An anti-tip caster hangs on a sprung arm under a cart's floor. This part seats the upper end of the arm's spring and stops the arm when it rises too far. Measured down from the floor's underside, the arm's flat top is 28 mm away at rest and its pivot 39 mm. An M5 bolt hangs from the floor 90 mm behind the pivot, with a 10 mm washer and a nut to hold the part. The wheel touches the ground 362 mm behind the pivot and must be able to rise 25 mm. The spring is 16 mm outside, of 1.6 mm wire, 36 mm long when free and 12 mm when solid, with a rate of 4 N/mm; at rest it should push with 44 N. A hard stop puts about 150 N on the part, besides the spring's push. Indoors; twenty a year.

To push with 44 N the spring must be squeezed 11 mm, to 25 mm. That leaves 3 mm of the 28 mm for the cup's floor.

The rim is the stop. At 20 mm high and 22 mm across, it meets the arm at 4.5 degrees, when the wheel has risen 28 mm and the spring is still 18 mm long, well clear of solid. The bore is 18 mm, which guides the spring with 1 mm all round and leaves a 2 mm wall. A 0.5 mm chamfer inside the rim leads the spring in.

The tilted arm touches only part of the rim. If a quarter of it bears, 150 N on 24 mm² is 6 MPa, which PA12 takes without damage, and it is quieter than metal. Twenty a year don't justify a mould, so the cups are printed in nylon powder. A 5.5 mm hole passes the bolt.

The part in CadQuery (millimetres):

```python
"""Spring cup. Seats and guides the spring; its rim is the arm's upper stop.

Drawn upside down: z = 0 lies against the floor's underside, and +z points down to the arm.
"""

import cadquery as cq

M5_CLEAR = 5.5
CUP_D = 22
CUP_BORE = 18
CUP_H = 20
CUP_FLOOR = 3

cup = (
    cq.Workplane("XY")
    .circle(CUP_D / 2)
    .extrude(CUP_H)
    .faces(">Z")
    .workplane()
    .cboreHole(M5_CLEAR, CUP_BORE, CUP_H - CUP_FLOOR)
    .faces(">Z")
    .edges(cq.selectors.RadiusNthSelector(0))
    .chamfer(0.5)
)

result = cup
```
